Twelve M10 socket cap screws hold a robot's cast aluminium arm to its shoulder reducer. Their heads would sink into the casting, so something has to spread their force.
- Screws: on a 130 mm circle, evenly spaced, heads 16 mm across, each taken at 30 kN.
- Seat: a faced aluminium surface, 151 mm across, with a central hole of about 62 mm. It lies at the bottom of an opening about 155 mm wide, through which the part is lowered.
- The screws have 5 mm of spare length for it.
- The joint reverses constantly and must not settle.
- Dry, under a cover.
- 100 a year.

Under a bare head the bearing area is π/4 × (16² − 11²) = 106 mm², so 30 kN presses with 283 MPa. That is too much for the casting, and above the yield of mild steel too. I choose C45.

One ring for all twelve screws can't turn with a head or get lost like loose washers. It is 5 mm thick, which uses the screws' spare length. The force spreads at about 45° to a patch 26 mm across, trimmed by the ring's 20 mm width to some 370 mm² of contact, and the pressure on the aluminium falls to about 80 MPa.

The outside is 150 mm, which fits the faced seat, and the bore is 110 mm, so the material lies evenly to both sides of the screw circle. Bright plate is already flat enough, so laser cutting of the outline and the twelve 11 mm holes, deburring and zinc plating finish it.

CAD program (build123d, mm):

```python
"""J2 pressure ring."""

import math
from types import SimpleNamespace as Sizes
from typing import NamedTuple
from build123d import *

ARM = 590  # J2 to J3
CLEARANCE = {3: 3.4, 4: 4.5, 5: 5.5, 6: 6.6, 8: 9, 10: 11, 12: 13.5, 16: 18}
CAP_HEAD = {3: (5.5, 2.5), 4: (7, 3), 5: (8.5, 4), 6: (10, 5), 8: (13, 6), 10: (16, 8), 12: (18, 10), 16: (24, 14)}  # ISO 4762: head, key
PIN_LENGTH = {4: 8, 6: 14, 12: 24}  # dowels, by their diameter


class Holes(NamedTuple):
    """A pattern of like holes that enter the metal at a face."""

    face: Plane
    spots: list
    d: float
    depth: float
    pitch: float = 0  # tapped
    through: bool = True
    sink: tuple = ()  # counterbore: diameter, depth
    reamed: bool = False

    @property
    def core(self):
        """The drill's diameter."""
        return self.d - (self.pitch or self.reamed * (0.1 if self.d <= 6 else 0.15))

    @property
    def drilled(self):
        """Depth of the drill's full diameter."""
        return self.depth if self.through else self.depth + (2.5 * self.pitch or 0.6 * self.reamed)

    def seats(self, lift=0):
        """Where the screws' heads bear, so far above the face."""
        return [self.face.location * Pos(x, y, lift - (self.sink[1] if self.sink else 0)) for x, y in self.spots]


def plain(face, spots, m, depth, sunk=0):
    return Holes(face, spots, CLEARANCE[m], depth, sink=(math.floor(CAP_HEAD[m][0] + 1), sunk) if sunk else ())


def pinned(face, d, *spots):
    return Holes(face, list(spots), d, PIN_LENGTH[d] / 2 + 0.5, through=False, reamed=True)


def polar(r, angle):
    return r * math.cos(math.radians(angle)), r * math.sin(math.radians(angle))


def ring(pcd, count, start=0):
    return [polar(pcd / 2, start + 360 * k / count) for k in range(count)]


def facing(way, x=0, y=0, z=0):
    """The plane through a point that looks along an axis of its link."""
    normal = Vector(*(int(way[0] + "1") * (way[1] == axis) for axis in "XYZ"))
    return Plane((x, y, z), (0, 1, 0) if way[1] == "X" else (1, 0, 0), normal)


RV1 = Sizes(od=222, pilot=182, pcd=204, n=12, m=8, flange=20, seat=44, case=62, carrier=150, length=74, out_pcd=122, out_m=10,
            bore=64, tube=60, tube_pcd=78, sun=92, gear_seat=80, gear_pilot=70, gear_pcd=82, gear_m=5, ratio=32.54)
RV2 = Sizes(od=222, pilot=190, pcd=206, n=16, m=8, flange=22, seat=46, case=64, carrier=160, length=84, out_pcd=130, out_m=10,
            bore=37, sun=0, ratio=121)
RV3 = Sizes(od=181, pilot=150, pcd=167, n=12, m=6, flange=19, seat=38, case=50, carrier=120, length=60, out_pcd=98, out_m=8,
            bore=43, tube=40, tube_pcd=56, sun=68, gear_seat=65, gear_pilot=48, gear_pcd=59, gear_m=4, ratio=36.57)
CARRIER_SCREWS = 12
RECESS = 4  # a carrier's pilot goes so deep into its link
for unit in (RV1, RV2, RV3):
    unit.pin, unit.out_pin = pinned(Plane.XY.offset(unit.seat), 6, (unit.pcd / 2, 0)), pinned(facing("-Z"), 6, polar(unit.out_pcd / 2, 195))
ARM_FACE = -95
ARM_WEB = 14
HUBS = [Sizes(z=0, unit=RV2, opening=156, pad=92, face=98, hole=60, toward=-90), Sizes(z=ARM, unit=RV3, opening=122, pad=75, face=82, hole=74, toward=90)]
SHOULDER_HOLES, ELBOW_HOLES = (plain(facing("-Y", 0, ARM_FACE - RECESS - ARM_WEB, hub.z), ring(hub.unit.out_pcd, CARRIER_SCREWS), hub.unit.out_m, ARM_WEB) for hub in HUBS)
PRESSURE_RING = 5  # steel under the carrier screws, whose heads would sink into the casting
UP = (Align.CENTER, Align.CENTER, Align.MIN)


def ring_sizes(hub):
    """Outside and bore of a pressure ring."""
    return hub.opening - 6, hub.unit.out_pcd - 20


def pressure_ring(hub, *patterns):
    outside, inside = ring_sizes(hub)
    with BuildPart() as plate:
        Cylinder(outside / 2, PRESSURE_RING, align=UP)
        Hole(inside / 2)
        for spots, m in patterns:
            with Locations(*spots):
                Hole(CLEARANCE[m] / 2)
    return plate.part


result = pressure_ring(HUBS[0], (SHOULDER_HOLES.spots, RV2.out_m))
```
